Four posts on the sliding deck of a wafer stage guide a head that floats up and down; 600 are needed a year, for clean air. Measured up from the deck, each holds a ball bush, 32 mm outside and 35 mm long, from 43 mm, with 0.25 mm of play all round until it is glued once all rods are in; the 24 mm ball cage inside dips to 40.5 mm. Below it a 23.7 mm spring stands on a 26 mm nut, which a pin must turn at 2 to 8 mm height, and carries a 27 mm cup that rises to 40.5 mm and must not jump out before the rod is in; a 20 mm high rib passes 23 mm from the axis on one side, and a runaway stop pushes 190 N sideways about 150 mm above the deck.

Nearly all the work is in a stepped bore, so the post is turned from aluminium bar. Its 44 mm diameter clears the rib by 1 mm.

The top bore is 32.5 mm, which gives the bush its play. Under it a 2 mm ledge with a 25 mm hole does three jobs: the bush stands on it, the 24 mm ball cage dips through it, and the 27 mm cup cannot pass. At full lift the cup stays 0.5 mm below it.

The 28 mm well for the spring leaves an 8 mm wall, thick enough for three M4 threads in the foot. A milled window, 16 mm wide and 12 mm high, lets the pin reach the nut. At this weakest section the stop gives 190 N x 150 mm / 4200 mm³, about 7 MPa.

Glue enters through an M4 port opposite the window, 57 mm up and so well above the rib. The post is nickel plated.

The model, in CadQuery:

```python
"""Guide post. The bush floats until all four rods are in, and is then bonded through the side port."""

from math import cos, radians, sin
import cadquery as cq


def polar(r, angle):
    return r * cos(radians(angle)), r * sin(radians(angle))


def bolt_circle(d, n, start=0):
    return [polar(d / 2, start + 360 * i / n) for i in range(n)]


PITCH = {3: 0.5, 4: 0.7, 5: 0.8, 6: 1, 8: 1.25}
THREAD_DEPTH = {3: 8, 4: 10, 5: 12, 6: 14, 8: 14}
POST_D, POST_H, POST_PORT_Z = 44, 75, 57
POST_HOLES = bolt_circle(36, 3)
BUSH_D = 32
BUSH_BORE = 24
BUSH_Z = 43
BUSH_PLAY = 0.5
WELL_BORE, WELL_H, LEDGE_BORE, TRIM_WINDOW = 28, BUSH_Z - 2, BUSH_BORE + 1, (16, 12)


def disc(d, z0, z1):
    return cq.Workplane("XY", origin=(0, 0, z0)).circle(d / 2).extrude(z1 - z0)


def drilled(points, d, depth):
    return cq.Workplane("XY").pushPoints(points).circle(d / 2).extrude(depth)


def tapped(part, points, m):
    part = part.cut(drilled(points, m, THREAD_DEPTH[m]))
    return part.cut(drilled(points, round(m - PITCH[m], 1), THREAD_DEPTH[m] + 3 * PITCH[m]))


post = (
    disc(POST_D, 0, POST_H)
    .faces(">Z").edges().chamfer(1)
    .cut(disc(BUSH_D + BUSH_PLAY, BUSH_Z, POST_H))
    .cut(disc(LEDGE_BORE, WELL_H, BUSH_Z))
    .cut(disc(WELL_BORE, 0, WELL_H))
)

window = (
    cq.Workplane("XY")
    .box(POST_D, TRIM_WINDOW[0], TRIM_WINDOW[1], centered=(False, True, False))
    .translate((-POST_D, 0, 0))
)
post = post.cut(window)

post = tapped(post, POST_HOLES, 4)

port = cq.Workplane("YZ", origin=(POST_D / 2, 0, POST_PORT_Z)).circle(4 / 2).extrude(-POST_D / 4)

result = post.cut(port)
```
